Design the carrier that holds a toy robot's lithium pouch cell and main circuit board upright in its chest. The cell is 51.5 x 34 x 6 mm, lies lengthwise across the chest on 1 mm foam tape, and needs room to swell. Take the cell's centre on the mounting plane as datum. The chest has two screw posts on that plane, 31 mm to each side, and four ribs that end on it to carry the floor, 25.5 mm to each side, 15 mm above and 14.5 mm below centre. The board's near face stands 23.4 mm behind the plane; its four 2.9 mm holes lie 30 mm to each side, 6.4 mm below and 15.8 mm above centre. The cell's four leads, 1.4 mm thick, leave at one end, 7 mm above centre. Plugs are pushed onto the board from behind. Yearly need: 100,000.

One moulding can locate both cell and board, so I make the tray and its pillars together in ABS. The cell's pocket is 53.7 x 35.4 mm, which leaves about 1 mm at each end and 0.7 mm at each side. The rim stands 3.6 mm above a 1.4 mm floor and guards the pouch's edges. Nothing clamps the cell's face, so it can swell toward the board. A 7 mm gap in the rim lets the leads out.

Four pillars, 5.5 mm across at the top, rise 23.4 mm and take the push of the plugs. Each has a 2.05 mm pilot for a thread-forming screw. Solid roots would leave sink marks and cool slowly, so pins core them from below and leave a 1.5 mm web under the pilot. Two ears, 1.6 mm thick with 2.9 mm holes, meet the chest's posts. The floor rests on the chest's four ribs, so a plug pushed on above or below the two screws does not tip the tray. Pillars, pocket and pilots all draw in one direction, so the tool needs no slides.

The model, in CadQuery:

```python
"""Cell tray. The cell lies on foam tape, with room to swell, and its leads leave through the gap in the rim; four pillars carry the main board.
The origin is the cell's centre on the mounting plane; z points back to the board, and y points down.
The posts' second figures, CELL_V and CELL_LEAD_V are heights above the robot's waist; TRAY_H and MAIN_Y are measured forward and back from the chest's seam."""

import math
import cadquery as cq

DRAFT = 0.7
PILOT_D = 2.05
PILOT_DEEP = 18
CLEAR_D = 2.9
POST_D = 5.5
TRAY_H, TRAY_POSTS, CELL_V, CELL_LEAD_V = 12, ((-31, 24), (31, 24)), 24, 31
CELL_L = 51.5
CELL_W = 34
MAIN_Y, MAIN_POSTS = 13, ((-30, 17.6), (30, 17.6), (-30, 39.8), (30, 39.8))  # the main board's back
BOARD_T = 1.6


def tan(angle):
    return math.tan(math.radians(angle))


TRAY_PILLARS, PILLAR_H = [(u, CELL_V - v) for u, v in MAIN_POSTS], TRAY_H + MAIN_Y - BOARD_T


def pegs(d, h0, h1, draft=DRAFT):
    """Drafted cylinders at the pillars: d across at h0, growing by the draft on the way down to h1."""
    long = h0 - h1
    cone = cq.Solid.makeCone(d / 2, d / 2 + long * tan(draft), long, cq.Vector(0, 0, h0), cq.Vector(0, 0, -1))
    return cq.Workplane("XY").pushPoints(TRAY_PILLARS).eachpoint(lambda loc: cone.moved(loc))


def rounded(length, width, radius):
    return cq.Sketch().rect(length, width).vertices().fillet(radius)


tray = cq.Workplane("XY").placeSketch(rounded(CELL_L + 5, CELL_W + 4.4, 2)).extrude(5, taper=1)
ears = cq.Workplane("XY").slot2D(2 * TRAY_POSTS[1][0] + 7, 7).extrude(1.6, taper=1)
pocket = (
    cq.Workplane("XY", origin=(0, 0, 1.4))
    .placeSketch(rounded(CELL_L + 2.2, CELL_W + 1.4, 0.8))
    .extrude(5, taper=-1)
)
lead_gap = (
    cq.Workplane("XY", origin=(CELL_L / 2 + 2, CELL_V - CELL_LEAD_V, 1.6))
    .rect(6, 7)
    .extrude(5, taper=-1)
)

result = (
    tray.union(ears)
    .union(pegs(POST_D, PILLAR_H, 0))
    .cut(pegs(PILOT_D, PILLAR_H, PILLAR_H - PILOT_DEEP, -0.6))
    .cut(pocket)
    .cut(lead_gap)
    .cut(pegs(2.8, PILLAR_H - PILOT_DEEP - 1.5, -1))  # cores the pillars' roots
    .copyWorkplane(cq.Workplane("XY"))
    .pushPoints([(u, 0) for u, _ in TRAY_POSTS])
    .circle(CLEAR_D / 2)
    .cutThruAll()
)
```
